This part is both frame and track of a small ball screw actuator; a carriage runs inside it. Datum: middle of the underside at the motor end, x across, y along, z up.

- Balls of 2.381 mm run at x ±17.25, z 9.5 and 15.5. They press outward at 45°, the lower rows down, the upper rows up.
- The carriage fills x ±17.4 from z 6.1 to 21.1, its lower edges chamfered 0.6, with a tongue 5.4 high at z 12.5 out to x ±19. Covers lie above z 21.1 out to x ±20.
- Housings bolt on at y 0 and 150: M3 at x ±21.25, z 6.5 and 17.5, 5 mm engaged.
- Machine base: M4 cap screws at x ±12.5, y 35 and 115.
- Load: 12,150 N down on the carriage, about 480 N a ball.
- One side is the alignment reference and must be recognisable.
- Width at most 55 mm; 5,000 a year. We cannot grind formed tracks.

At 480 N a ball, a flat track would dent, so each row gets a round groove of 2.5 mm. Its centre is set 0.04 mm inward and towards the other row, which puts the contact at 45 degrees.

The grooves must be hard, and we can't grind them after a quench. I therefore buy drawn channel with its inner walls already hardened, saw and mill it, grind the base and reference side, and cut the grooves last from those two faces.

The walls are 7.5 mm thick, with the M3 holes in their middle. The floor is 6 mm: a counterbore 4 deep sinks an M4 head flush and leaves 2 mm under it. Between the grooves a relief out to x 19.1 clears the carriage's tongue by 0.1. The walls end at z 21, 0.1 under the covers. A shallow line along one side marks the reference.

CAD program (build123d, mm):

```python
"""Rail."""

import math
from build123d import *

DRAFT = 1                                      # degrees: lean()'s default, not used in this part
LEAD_IN = 0.3
M2, M25, M3, M4 = 2, 2.5, 3, 4
M4_CLEAR = 4.5
TAP_DRILL = {M2: 1.6, M25: 2.05, M3: 2.5, M4: 3.3}
DRILL_POINT = 140
RAIL_L, RAIL_W, RAIL_H = 150, 50, 21
CHANNEL_W, FLOOR_T, FLOOR_R = 35, 6, 0.5
RAIL_BEVEL, RAIL_EDGE = 2, 0.5
DATUM_LINE_Z, DATUM_LINE_W, DATUM_LINE_DEPTH = 7.5, 0.8, 0.3   # the line that marks the reference side
BASE_HOLE_X, BASE_HOLE_PITCH = 12.5, 80
BASE_CBORE_D, BASE_CBORE_DEPTH = 8, 4          # for ISO 4762 M4 heads
BOLT_X, BOLT_Z = 21.25, (6.5, 17.5)            # housing screws
BOLT_THREAD, BOLT_DRILL = 7, 8.5               # depths in the rail's ends
GUIDE_BALL = 2.381                             # 3/32 inch
ROW_X, ROW_Z = 17.25, (9.5, 15.5)
RACE_D = 2.5
RACE_SHIFT = (RACE_D - GUIDE_BALL) / 2 * math.cos(math.radians(45))   # of each groove's centre, inward and towards the other row: the ball touches at 45 degrees
RELIEF_X, RELIEF_H = 19.1, 5.6                 # room for the carriage's tongue
ROW_MID = sum(ROW_Z) / 2
SIDES = (-1, 1)
BASE_HOLES = [(s * BASE_HOLE_X, RAIL_L / 2 + e * BASE_HOLE_PITCH / 2) for e in SIDES for s in SIDES]
BOLTS = [(s * BOLT_X, z) for s in SIDES for z in BOLT_Z]
RAIL_RACES = [(ROW_X - RACE_SHIFT, z - s * RACE_SHIFT) for s, z in zip(SIDES, ROW_Z)]


def lean(height, angle=DRAFT):
    return height * math.tan(math.radians(angle))


def across(y):
    """The plane square to the rail at y: its sketch reads (x, z), and it looks toward the motor."""
    return Plane.XZ.offset(-y)


def mouths(y, way, spots):
    """Places (x, z) on a face at y that looks along way * y."""
    return [Location((x, y, z), (-90 * way, 0, 0)) for x, z in spots]


def both_sides(half):
    return half + [(-x, z) for x, z in reversed(half)]


def blind_hole(drill, depth, thread=0, thread_depth=0, mouth=0):
    """What a drill, a tap and a countersink take out, down from z = 0."""
    wide = thread or drill
    steps = [(mouth / 2, 0), (wide / 2, (wide - mouth) / 2)] if mouth else [(wide / 2, 0)]
    if thread:
        steps += [(thread / 2, -thread_depth), (drill / 2, -thread_depth)]
    return turned([(0, 0), *steps, (drill / 2, -depth), (0, -depth - lean(drill / 2, 90 - DRILL_POINT / 2))])


def tapped_hole(size, thread_depth, depth, mouth=0):
    return blind_hole(TAP_DRILL[size], depth, size, thread_depth, mouth)


def turned(profile):
    """A solid of revolution about z from (radius, z) corners."""
    with BuildPart(mode=Mode.PRIVATE) as body:
        with BuildSketch(Plane.XZ):
            Polygon(*profile, align=None)
        revolve(axis=Axis.Z)
    return body.part


def raceway_recess():
    """The two grooves in each wall of the rail, with the relief between them."""
    with BuildSketch(mode=Mode.PRIVATE) as recess:
        Polygon(*both_sides([(RELIEF_X, ROW_MID - RELIEF_H / 2), (RELIEF_X, ROW_MID + RELIEF_H / 2)]), align=None)
        with Locations(*both_sides(RAIL_RACES)):
            Circle(RACE_D / 2)
    return recess.sketch


half, wall = RAIL_W / 2, CHANNEL_W / 2
with BuildPart() as rail:
    with BuildSketch(across(0)) as section:
        Polygon(*both_sides([(half - RAIL_EDGE, 0), (half, RAIL_EDGE), (half, RAIL_H - RAIL_BEVEL), (half - RAIL_BEVEL, RAIL_H),
                             (wall + LEAD_IN, RAIL_H), (wall, RAIL_H - LEAD_IN), (wall, FLOOR_T)]), align=None)
        fillet(section.vertices().filter_by(lambda v: abs(v.Y - FLOOR_T) < 0.01), FLOOR_R)
        add(raceway_recess(), mode=Mode.SUBTRACT)
        with Locations((-half, DATUM_LINE_Z)):
            Rectangle(2 * DATUM_LINE_DEPTH, DATUM_LINE_W, mode=Mode.SUBTRACT)
    extrude(amount=-RAIL_L)
    with Locations(*[(x, y, FLOOR_T) for x, y in BASE_HOLES]):
        CounterBoreHole(M4_CLEAR / 2, BASE_CBORE_D / 2, BASE_CBORE_DEPTH)
    for y, way in ((0, -1), (RAIL_L, 1)):
        with Locations(*mouths(y, way, BOLTS)):
            add(tapped_hole(M3, BOLT_THREAD, BOLT_DRILL), mode=Mode.SUBTRACT)

result = rail.part
```
